A valve's drive nut must slide inside its housing without turning, and the user must see from outside how far it has moved. One small piece on the nut, running in a slot of the housing, is to do both.

- Nut: bronze, with a flat 24 mm from the axis and an M4 thread in it.
- Housing: black anodised aluminium, 52 mm inside and 60 mm outside. Nothing may stand out from it by more than 0.5 mm.
- Slot: 10 mm wide and 50 mm long, parallel to the axis, with round ends.
- Travel: 33 mm. With the valve shut, the thread's centre is 8.5 mm above the slot's lower end. The piece must never touch the ends, because the nut has its own stops.
- Torque: 5 N·m at most, either way. A bellows on the stem tolerates no twist.
- Greased, in air, up to 130 °C; 40,000 cycles.
- 800 a year.

A block that fills the slot serves as both key and pointer. It is milled from 303 stainless flat, which stays bright against the black housing.

It is 9.95 mm wide in the 10 mm slot, so the nut can hardly turn before a flank bears. It is 15 mm long: 15 + 33 = 48 mm of the slot's 50, which leaves 1 mm at each end. The ends are round like the slot's.

The straight flanks are 5 mm long and meet the housing's wall over about 4 mm. At a radius of 27.6 mm, 5 N·m is 181 N, or 181/(5 × 4.1) = 9 MPa on the anodised wall.

The thickness of 6 mm spans from the nut's flat to the housing's outside; the flat face stands 0.4 mm proud at the slot's edges. The screw head is sunk 4.4 mm, below the surface, and 1.6 mm remains under it. The 4.5 mm hole leaves the M4 screw some play, so the block can settle in the slot before it is tightened.

The part in CadQuery (millimetres):

```python
"""Pointer. The key that keeps the screw's torque off the bellows; it finds its place in the slot before it is screwed tight.

The origin is the middle of the outer face, 30 mm from the housing's axis; z points outward, and x runs along the slot.
"""

import cadquery as cq

CAP_SEATS = {4: (4.5, 8, 4.4), 5: (5.5, 9.5, 5), 6: (6.6, 11, 6)}  # ISO 4762: hole, counterbore, its depth
POINTER_SEAT = 24
HOUSING_D = 60
POINTER_L = 15
SLOT_W = 10


key = (
    cq.Workplane("XY")
    .slot2D(POINTER_L, SLOT_W - 0.05)
    .extrude(POINTER_SEAT - HOUSING_D / 2)
    .faces(">Z")
    .workplane()
    .cboreHole(*CAP_SEATS[4])
)

result = key
```
